Someone who works at the tail controls of a pneumatic robot has one hand close to the rear right cylinder's gimbal. A shield is wanted between the two.
- Datum: the body's axis. The gimbal's pin is 171 mm out, 38° above the level. Its yoke reaches 183 mm out and is 38 mm wide.
- The body is 250 mm across. A plastic ring round its tail, 250.3 mm inside and 267 mm outside, offers a flat face toward the gimbal.
- The gimbal's base ends 16 mm ahead of that face.
- A tail cover begins 1 mm behind the face and must still come off.
- The gimbal should stay visible.
- Load: a knock from a hand. Corners that a hand can meet must not be sharp.
- One a year.

Visibility and knocks point to polycarbonate, which is clear and doesn't shatter. A flat sheet 2 mm thick fits the 16 mm gap and leaves 14 mm to the gimbal's base. It is routed from flat sheet, since a laser chars polycarbonate, and has no bends.

The inner edge follows the body at 250.6 mm diameter, so the sheet lies on the ring's flat face and is bonded there with clear epoxy. The face is 8.35 mm wide and the sheet follows it for about 103°, which gives roughly 1,900 mm² of glue. Nothing reaches behind the face, so the tail cover comes off freely.

Outward, the sheet reaches about 204 mm from the axis in the gimbal's direction, 21 mm past the yoke. The four corners that stand clear of the ring are rounded to 6 mm.

The model, in build123d:

```python
"""Tail guard. Bonded to the face of the cover ring with clear epoxy."""

import math
from build123d import *

SHELL_D = 250
COVER_RING_D = 267  # at its wide edge
GUARD, GUARD_T, GUARD_CORNER = [(-14, 131), (-84, 134), (-216, 120), (-212, 35), (-188, -19), (-125, -44)], 2, 6
GLUE_GAP = 0.3  # on the radius
SHELL_R = SHELL_D / 2


def tail_guard_outline():
    with BuildSketch() as guard:
        Polygon((0, 0), *GUARD, align=None)
        fillet(guard.vertices().filter_by(lambda v: math.hypot(v.X, v.Y) > COVER_RING_D / 2), GUARD_CORNER)
        Circle(SHELL_R + GLUE_GAP, mode=Mode.SUBTRACT)
    return guard.sketch


with BuildPart() as guard:
    extrude(tail_guard_outline(), GUARD_T)

result = guard.part
```
